Two guide rollers steer a wet, gritty tether onto a reel. Each roller is a steel tube that turns on a fixed axle, and needs a bearing in both ends.

- Tube: 48 outside, bored to 43 for a depth of 21 at each end.
- Axle: 16 mm bright stainless bar, standing still.
- A fixed bracket face lies 4.5 mm beyond the tube's end. The roller must not rub steel on steel there.
- Load: up to 1.9 kN on one bearing, when the tether turns a right angle close to one end. Slow, and seldom at full load.
- Rain, silt, and sun that heats the roller to 70 °C. Nobody will grease it.
- The bearing must stay in the tube by itself.
- 160 a year.

For slow turning in grit, without grease, a plain bush is enough. Acetal runs dry or wet on stainless, and turns quickly from bar. Over a bore 24 long the load gives 1,900 / (16 × 24) = 4.9 MPa, acceptable for slow, occasional turning.

The body is 43.09 across and 20 long. It presses into the 43 bore with 0.09 of interference and stops 1 mm short of the seat's end. That grip won't last by itself: over 43 mm acetal shrinks about 0.0042 mm per kelvin more than steel, so 21 K of cooling uses up the 0.09, and hot days relax the squeezed plastic. On the machine a loose bush still can't leave the tube, because the brackets give it 1 mm of room at most. Once the roller is taken down it can drop out, so as drawn the bush misses the need to stay in by itself. Each bush must get a stainless M4 x 8 set screw, 10 mm from the tube's end: with the bush pressed in, drill 11 deep through the tube's wall into the plastic, tap, and sink the screw just below the tube's surface. That leaves over 4 mm of acetal between hole and bore. Until that is done, tape each flange to the tube before lifting the roller away.

The bore is 16.5, which looks loose on a 16 mm axle. But the steel tube shuts the plastic in, so when it swells with water and heat it can only grow inward. I allow 0.35 for that at 70 °C. Pressing the body in closes the bore by about another 0.08, which leaves 0.07 of play; this is to be tested.

A flange 47 across and 4 thick covers the tube's end and runs against the bracket, with 0.5 to spare. It stays just inside the tube's 48, so the tether never catches on it.

The part in CadQuery (millimetres):

```python
"""Fairlead bush."""

import cadquery as cq

FAIRLEAD_D = 48

FAIRLEAD_BUSH = 4
FAIRLEAD_SEAT = 43
FAIRLEAD_BORE = 16.5  # shut in by its tube, the acetal bush closes by 0.35 when wet and at 70 C

d = FAIRLEAD_SEAT + 0.09
flange = cq.Workplane("XY").circle((FAIRLEAD_D - 1) / 2).extrude(FAIRLEAD_BUSH).faces(">Z").edges().chamfer(1)
bush = (
    cq.Workplane("XY")
    .circle(d / 2)
    .extrude(-20)
    .faces("<Z")
    .edges()
    .chamfer(1)
    .union(flange)
    .faces(">Z")
    .workplane(origin=(0, 0, FAIRLEAD_BUSH))
    .hole(FAIRLEAD_BORE)
    .edges(cq.selectors.RadiusNthSelector(0))
    .chamfer(0.5)
)

result = bush
```
